Design the hollow shaft that carries a robot joint's output motion back through its motor to the encoder, and lets the cables through. Heights z are from the joint's output face.

The output flange holds it in a 37 mm bore, free from z = 6 to 27. From there to z = 276.5 it runs inside parts with a 43 mm bore, which turn at up to 2800 rpm. A seal for a 37 mm shaft turns with them at z = 276.5 to 280.5; its lip relaxes to 36.6 mm, and it is pushed on from the encoder's end.

Behind it come an encoder ring, 35 mm bore, bonded on with a removable retaining compound, which stands on a shim whose underside must lie at z = 281.5, and a ball bearing, 35 x 44 x 5, at z = 286.3 to 291.3. The bearing only steadies the shaft and must not fix it lengthwise.

A cable liner of 31.94 mm outside diameter goes right through and is bonded in. Torque is only seal and bearing drag, below 5 N m. Yearly need: 400.

The torque is tiny, so the neighbours' bores set the diameters. It is turned from C45 tube; the seal's track is hardened and ground, as a lip runs on it at π x 0.037 x 2800 / 60 = 5.4 m/s.

The bore is 32 mm and the body 38 mm, which leaves a 3 mm wall and 2.5 mm of air to the turning parts.

The front seat is 36.97 mm, 0.03 under the flange's bore, for retaining compound. Over 21 mm of length it has 2440 mm² of bond; at only 5 MPa that holds 225 N m.

The track is 37 mm. A cone down to 36.4 mm, 0.8 mm long, starts below the relaxed lip and opens it without cutting.

At z = 281.5 a square shoulder stops the shim. From there one ground seat of 34.98 mm takes both encoder ring and bearing. It has no shoulder at the bearing, so the shaft slides in it as it warms. Ground right up to the square shoulder, the seat would keep a radius of some 0.2 mm from the wheel's corner, which would hold the sharp-edged shim off its place. So a groove in the seat at that shoulder, 1 mm wide and 0.2 mm deep, lets the wheel run out. It is turned with a tool corner of 0.2 mm at most, so that its own radius stays below the seat, and leaves 1.29 mm of wall.

The part in FreeCAD (millimetres):

```python
"""Large output shaft."""

import FreeCAD as App
import Part
from FreeCAD import Vector

CENTRING_PLAY = 0.02  # off the pilots that centre a read head and an output's code ring, and under the tail bearing, which slides
BOND_GAP = 0.03  # off the shaft, for retaining compound
SPIGOT = 3
TRACK_GAP = 0.8
LIP_LEAD_IN = (0.6, 0.8)  # the cone that leads the tail seal onto its track: off the diameter, and its length
WHEEL_RELIEF = (0.4, 1)  # the groove at the shim's shoulder, where the grinding wheel runs out: off the seat's diameter, and its width
SHAFT_START = 6
TAIL_SEAL_W = 4

# One size of joint. z runs from the face of the link that its output is bolted to toward the lid.
# output flange
flange_t = 18
# the reducer
z_motor = 126
# output shaft and rotor shaft
tube = 38
tube_bore = 32
front_bearing = (65, 85, 10)
tail_bearing = (35, 44, 5)
preload = (3, 6.5, 230)  # the wave spring's fitted and free height, and its force
shaft_seal_w = 8
# frameless motor and its case
stack = 45
coil = 12
plate_t = 12
# brake
brake_t = 35

z_out = flange_t + 1
z_hub = z_out + 8
z_seal = z_motor + SPIGOT + 1
z_spring = z_seal + shaft_seal_w + 2
z_front = z_spring + preload[0]
z_room = z_front + front_bearing[2]
z_stack = z_room + 2 + coil
z_leads = z_stack + stack
z_rear = z_leads + coil + 2
z_end = z_rear + SPIGOT
z_plate = z_end + plate_t
z_brake = z_plate - 1.5
z_ring = z_brake + brake_t + 1
z_tail = z_ring + 5
z_shim = z_tail + 1
z_track = z_tail + 5
z_support = z_track + TRACK_GAP
z_tip = z_support + tail_bearing[2]
journal = tube - 1


def half_section(corners):
    """The half section of a round piece: (diameter, z), with a third number for a chamfer."""
    points = []
    for k, (d, z, *edge) in enumerate(corners):
        corner = Vector(d / 2, 0, z)
        if edge:
            for other in (corners[k - 1], corners[(k + 1) % len(corners)]):
                way = Vector(other[0] / 2, 0, other[1]) - corner
                points.append(corner + way.normalize() * edge[0])
        else:
            points.append(corner)
    return Part.Face(Part.makePolygon(points + points[:1]))


def turned(corners):
    return half_section(corners).revolve(Vector(0, 0, 0), Vector(0, 0, 1), 360)


def shaft_rounds():
    """The output shaft's ground diameters: its seat in the flange, the tail seal's track, the end of that track's lead-in, and the one seat of code ring and tail bearing."""
    return journal - BOND_GAP, journal, journal - LIP_LEAD_IN[0], tail_bearing[0] - CENTRING_PLAY


def output_shaft_section():
    """It is bonded into the flange. The output's code ring stops on its shim at the last shoulder; the tail bearing has none, and floats on the shaft."""
    (seat, track, cone, tail), z = shaft_rounds(), z_tail - 3 * TAIL_SEAL_W
    relief, z_seat = tail - WHEEL_RELIEF[0], z_shim + WHEEL_RELIEF[1]
    return [(tube_bore, SHAFT_START), (seat, SHAFT_START, 0.3), (seat, z_hub), (tube, z_hub), (tube, z), (track, z + 0.5), (track, z_shim - LIP_LEAD_IN[1]),
            (cone, z_shim), (relief, z_shim), (relief, z_seat), (tail, z_seat), (tail, z_tip, 0.3), (tube_bore, z_tip, 0.3)]


result = turned(output_shaft_section())
Part.show(result)
```
